Two of these brackets hold each carrying handle of a survey boat, and one handle may have to lift the whole boat, 220 N, which leaves 110 N for a bracket. From the middle of its seat on the deck, the bracket meets two M4 threads 11 mm fore and aft, and carries a 4 mm pivot 13 mm up, across the boat; the handle's leg is 19 mm wide, has a 0.8 mm friction washer on each side and reaches 9 mm past the pivot. The pivot's screw must be able to squeeze leg and washers so that the handle stays where it is put, in salt spray and sun, and 1,200 brackets a year are called for.

A U of sheet metal does this with one cut and two bends. Salt spray decides for 316 stainless, 1.5 mm thick.

The ears stand 20.6 mm apart, which is the leg and its two washers. They are thin enough for the pivot's screw to draw them together, and that squeeze sets the friction. With the pivot at 13 mm, the leg's end clears the base by 2.5 mm when the leg stands upright.

Each ear carries 55 N, only 9 MPa on the pivot's hole. The base is the weaker place: 55 N acts 7.3 mm from the edge of a screw's head, and over 36 x 1.5 mm that bends it with about 30 MPa, against some 200 MPa of yield.

The ears are 36 mm wide at the foot and slope in to a round top, which leaves 5 mm of metal over the hole and no sharp corner near a hand. The screw holes are 4.5 mm.

The part in OpenSCAD (millimetres):

```openscad
// Handle bracket.

$fn = 96;

HANDLE_LEG = 19;
BRACKET_T = 1.5;
BRACKET_L = 36;
BRACKET_HOLES = 22;
PIVOT_H = 13;
WASHER_T = 0.8;
SIDES = [-1, 1];
CLEARANCE_4 = 4.5;
BRACKET_IN = HANDLE_LEG + 2 * WASHER_T;
EAR_R = 7;
BRACKET_FOOT = 4.5;  // the ears' edges begin to slope 1.5 above that height
CHANNEL_H = 30;      // taller than the ears, which are cut from it
eps = 0.01;

module rounded_rectangle(w, h, r) {
    translate([-w / 2 + r, r])
        offset(r)
            square([w - 2 * r, h - 2 * r]);
}

// Seen along the pivot, from below the base up.
module ear_outline() {
    r = EAR_R + 2;
    difference() {
        hull() {
            translate([-BRACKET_L / 2, -eps])
                square([BRACKET_L, BRACKET_FOOT + 1.5 + eps]);
            // touches the 45 degree slopes that would meet 11 above the pivot
            translate([0, PIVOT_H + 11 - r * sqrt(2)])
                circle(r);
        }
        translate([0, PIVOT_H])
            circle(2.15);
    }
}

// The bent sheet, seen along its length.
module channel_profile() {
    difference() {
        rounded_rectangle(BRACKET_IN + 2 * BRACKET_T, CHANNEL_H, 2 * BRACKET_T);
        translate([0, BRACKET_T])
            rounded_rectangle(BRACKET_IN, CHANNEL_H, BRACKET_T);
    }
}

module bracket() {
    difference() {
        intersection() {
            rotate([90, 0, 0])
                linear_extrude(BRACKET_L + 2, center = true)
                    channel_profile();
            rotate([90, 0, 90])
                linear_extrude(BRACKET_IN + 2 * BRACKET_T + 2, center = true)
                    ear_outline();
        }
        for (s = SIDES)
            translate([0, s * BRACKET_HOLES / 2, -1])
                cylinder(h = BRACKET_T + 2, d = CLEARANCE_4);
    }
}

bracket();
```
